A plastic pressure compensator has its cap drawn down by eight M4 × 35 screws, and this part receives them behind the housing's flange. The housing is 100 mm in diameter below the flange, and the flange is 120 mm. The screws come through on a 110 mm circle and reach 9 mm past the flange's back face. The cap pulls with up to 85 N per screw from oil pressure, on top of the tightening force. The part must slide on from the housing's closed end, and it stays in sea water for years while the cap is opened for service. Thirty a year are needed.

Threads cut in the plastic flange would creep and wear each time the cap comes off. A metal ring takes the threads and spreads the screws' pull over the flange's back.

It is 5 mm thick, which gives M4 about seven turns of thread, and the screws still show 4 mm beyond it. The outside matches the flange at 120 mm. The inside is 100.8 mm, so it slides over the housing with 0.4 mm to spare all round. That leaves 2.6 mm of metal inside each thread and 3 mm outside.

Stainless 316 matches the screws in sea water. The flat shape is laser-cut from sheet without tooling, and the eight holes are then drilled and tapped in a jig.

CAD program (OpenSCAD, mm):

```openscad
// Compensator ring. Backs the plastic flange, and holds the threads of the cap's screws.

$fn = 256;

MOTOR_D = 100;
COMP_FLANGE_R = 60;
COMP_RING_T = 5;
COMP_SCREW_R = 55;
eps = 0.01;

module ring() {
    difference() {
        cylinder(r = COMP_FLANGE_R, h = COMP_RING_T);
        translate([0, 0, -eps])
            cylinder(r = MOTOR_D / 2 + 0.4, h = COMP_RING_T + 2 * eps);
        for (k = [0 : 7])
            rotate([0, 0, 22.5 + 360 * k / 8])
                translate([COMP_SCREW_R, 0, -eps])
                    cylinder(d = 4, h = COMP_RING_T + 2 * eps, $fn = 96);  // M4
    }
}

ring();
```
